This is the foremost board of a child's chair seat, the one under the thighs. Its datum is the midpoint between its two fixing screws, on the flat top of the frame, with y rearward.

Below it are two leg tops, 34 mm across, at x = ±140, y = -9.5, and between them a rail 18 mm wide, centred on y = -12. The screws are 3.5 mm, with 90° heads 7 mm across, at x = ±135.7. The next board's front edge lies at y = 21 at the sides and curves forward to y = 15 in the middle. The gap to it must stay under 7 mm as the wood dries, with 0.8 mm of movement per board. The seat's sides follow arcs of 1,000 mm radius, 330 mm apart at their widest, at y = 70.5.

An adult on the front edge puts 1,000 N on it. Yearly need: 2,000.

The front edge is what a child feels, so it bows forward by 21 mm and its upper edge is rounded to 4 mm. The underside gets 2 mm and the corners 5 mm. In the middle the board reaches 17.5 mm past the rail below.

The rear edge follows the next board's curve at a distance of 5 mm. With 0.8 mm of drying, the gap stays under 7 mm.

I use beech 12 mm thick, routed from planed board with the grain along its length. The rail and leg tops support it, so it has no long free span to bridge.

Each screw has a 4 mm clearance hole with a 90° countersink opening to 10 mm, so the 7 mm head sits 1.5 mm below the surface, away from skin and clothes. The holes are about 27 mm in from the ends, which guards against splitting. One screw at each end leaves the board free to swell across its width.

CAD program (CadQuery, mm):

```python
"""Front seat slat, about the middle between its screws. The y constants count from the front legs' axes."""

from math import cos, radians, sqrt, tan
import cadquery as cq

LEFT, RIGHT = -1, 1
FRONT_PITCH = 280  # between the front legs' axes
TOE = 2  # degrees that each side frame turns in toward the back
SIDE_RAIL_INSET = 4  # the screws lie this far inside the line from a front leg's axis to its rear post's
SEAT_W = 330
SEAT_WIDEST_Y = 80
SEAT_SIDE_R = 1000
SLAT_T = 12
SLAT_GAP = 5  # stays under a finger's 7 when the slats dry and shrink
SLAT_PITCH = 57
FIRST_GAP_Y = 28
GAP_BOWS = (-6, 0, 0, 0)  # the first gap curves forward, the others are straight
GAP_Y = [FIRST_GAP_Y + k * SLAT_PITCH for k in range(len(GAP_BOWS))]
FRONT_EDGE = (-8, -21)  # y at the corners, and how far the middle bows from there
REAR_EDGE = (245, 8)
SLAT_CORNER_R = 5
SLAT_TOP_R = 4
SLAT_UNDER_R = 2
FRONT_SCREW_Y = 9.5  # this pair goes into the leg tops, clear of the rails' tenons inside them
REAR_SCREW_Y = 221
SCREW_Y = [FRONT_SCREW_Y, *(y + SLAT_PITCH / 2 for y in GAP_Y[:-1]), REAR_SCREW_Y]
CLEARANCE_D = 4
COUNTERSINK_D = 10


def side_x(y):
    """From the chair's middle to the line between the axes of a front leg and its rear post."""
    return FRONT_PITCH / 2 - y * tan(radians(TOE))


def screw_x(y):
    """From the chair's middle to a screw in the row at that y."""
    return side_x(y) - SIDE_RAIL_INSET / cos(radians(TOE))


def seat_x(y):
    """From the chair's middle to the seat's curved side."""
    return SEAT_W / 2 - SEAT_SIDE_R + sqrt(SEAT_SIDE_R**2 - (y - SEAT_WIDEST_Y) ** 2)


def slat_outline(n):
    """Seat slat n, from 0 at the front, about the middle between its screws."""
    fronts = [FRONT_EDGE] + [(y + SLAT_GAP / 2, bow) for y, bow in zip(GAP_Y, GAP_BOWS)]
    rears = [(y - SLAT_GAP / 2, bow) for y, bow in zip(GAP_Y, GAP_BOWS)] + [REAR_EDGE]
    front_y, front_bow = fronts[n]
    rear_y, rear_bow = rears[n]
    front_x, rear_x = seat_x(front_y), seat_x(rear_y)
    middle_y = (front_y + rear_y) / 2
    middle_x = seat_x(middle_y)

    outline = cq.Workplane("XY", origin=(0, -SCREW_Y[n], 0)).moveTo(-front_x, front_y)
    if front_bow:
        outline = outline.threePointArc((0, front_y + front_bow), (front_x, front_y))
    else:
        outline = outline.lineTo(front_x, front_y)
    outline = outline.threePointArc((middle_x, middle_y), (rear_x, rear_y))
    if rear_bow:
        outline = outline.threePointArc((0, rear_y + rear_bow), (-rear_x, rear_y))
    else:
        outline = outline.lineTo(-rear_x, rear_y)
    return outline.threePointArc((-middle_x, middle_y), (-front_x, front_y)).close()


n = 0

result = (
    slat_outline(n)
    .extrude(SLAT_T)
    .edges("|Z")
    .fillet(SLAT_CORNER_R)
    .faces(">Z")
    .edges()
    .fillet(SLAT_TOP_R)
    .faces("<Z")
    .edges()
    .fillet(SLAT_UNDER_R)
    .faces(">Z")
    .workplane(origin=(0, 0, SLAT_T))
    .pushPoints([(side * screw_x(SCREW_Y[n]), 0) for side in (LEFT, RIGHT)])
    .cskHole(CLEARANCE_D, COUNTERSINK_D, 90)
)
```
